Five cables of 3 to 6 mm leave a drag chain on a moving carriage and must be led up and forward into a motor hood, protected from knocks. 150 of these housings are needed a year. Two spacers, 19 mm wide and 154 mm high, stand on the hood's back at x ±34 and carry it. With the datum on their rear faces, midway between them and at their lower ends, the hood's 25 mm cable port is at x 10, z 121. The chain's arm hooks on from below with M4 screws at x −35 and −15, z −14; the chain runs 44 mm behind the datum. A screw-on cable tie mount must find a place inside. The carriage reverses at up to 500 mm/s, so the chain tugs at the arm.

A length of rectangular steel tube is already a closed, stiff housing, with no folds or corner seams. I take 101.6 x 76.2 mm with a 2 mm wall, 174 mm long. A 1.5 mm sheet cap, a part of its own, closes the upper end. Its open lower end lies over the chain, so the cables rise straight in. It hangs 20 mm below the spacers, which gives the front wall room for the arm's screws.

Those screws go into flush M4 rivet nuts, since the 2 mm wall is too thin to tap. The 25 mm port lines up with the hood's and takes a grommet. In the right wall a single 4.5 mm hole, 64 mm back and level with the port, holds the tie mount, so a pull on the cables stops there and not at the connectors; the chain's own pull goes through the arm's screws. The tube is sawn, drilled in a jig, welded to the spacers and the cap, and coated.

The part in CadQuery (millimetres):

```python
"""Cable box. x and y are the brief's; z = 0 lies 36 mm above the spacers' lower ends."""

import cadquery as cq


def both(half, about=0):
    return about - half, about + half


CLEARANCE = {3: 3.4, 4: 4.5, 5: 5.5, 6: 6.6, 8: 9, 10: 11}
RIVET_NUT = {4: (6.1, 9), 5: (7.1, 10.5), 6: (9.1, 12)}
RIVET_RIM = 0.6
SKIN, SHEET, STOUT, THICK = 1.21, 1.52, 2.28, 3.04
PLATE_5 = 4.76
SMALL_WALL = 2
BEND_R = {SKIN: 1.6, SHEET: 1.6, STOUT: 2.5, THICK: 4, PLATE_5: 5}
CHAIN_ARM_Y, CHAIN_ARM_Z, CHAIN_ARM_SCREW_Z = 12, -339, -350
CABLE_BOX = (101.6, 76.2)
CABLE_BOX_Z = (-56, 118)
X_CHAIN_END = -25
CABLE_PORT = (10, 85)
CABLE_PORT_D = 25


def setback(t):
    """From the outer corner of a square bend to where the sheet is flat."""
    return BEND_R[t] + t


X_CHAIN_Z = CABLE_BOX_Z[0] - setback(STOUT)
# upside down on the box's front wall
CABLE_BOX_POINTS = [
    (X_CHAIN_END - CHAIN_ARM_Y + y, X_CHAIN_Z + CHAIN_ARM_Z - CHAIN_ARM_SCREW_Z)
    for y in both(10, CHAIN_ARM_Y)
]
BOX_SCREW = (64, 86)

width, depth = CABLE_BOX
height = CABLE_BOX_Z[1] - CABLE_BOX_Z[0]
rivet_d = RIVET_NUT[4][0]

result = (
    cq.Workplane("XY", origin=(0, depth / 2, CABLE_BOX_Z[0]))
    .rect(width, depth)
    .extrude(height)
    .edges("|Z")
    .fillet(SMALL_WALL)
)
cavity = (
    cq.Workplane("XY", origin=(0, depth / 2, CABLE_BOX_Z[0]))
    .rect(width - 2 * SMALL_WALL, depth - 2 * SMALL_WALL)
    .extrude(height)
)
result = result.cut(cavity)

# Front wall: the cable port and the flush rivet nuts
result = (
    result.copyWorkplane(cq.Workplane("XZ"))
    .pushPoints([CABLE_PORT])
    .hole(CABLE_PORT_D, SMALL_WALL)
    .copyWorkplane(cq.Workplane("XZ"))
    .pushPoints(CABLE_BOX_POINTS)
    .cskHole(rivet_d, rivet_d + 2 * RIVET_RIM, 90, SMALL_WALL)
)

# Side wall: the box's screw
result = (
    result.copyWorkplane(cq.Workplane("YZ", origin=(width / 2, 0, 0)))
    .pushPoints([BOX_SCREW])
    .hole(CLEARANCE[4], SMALL_WALL)
)
```
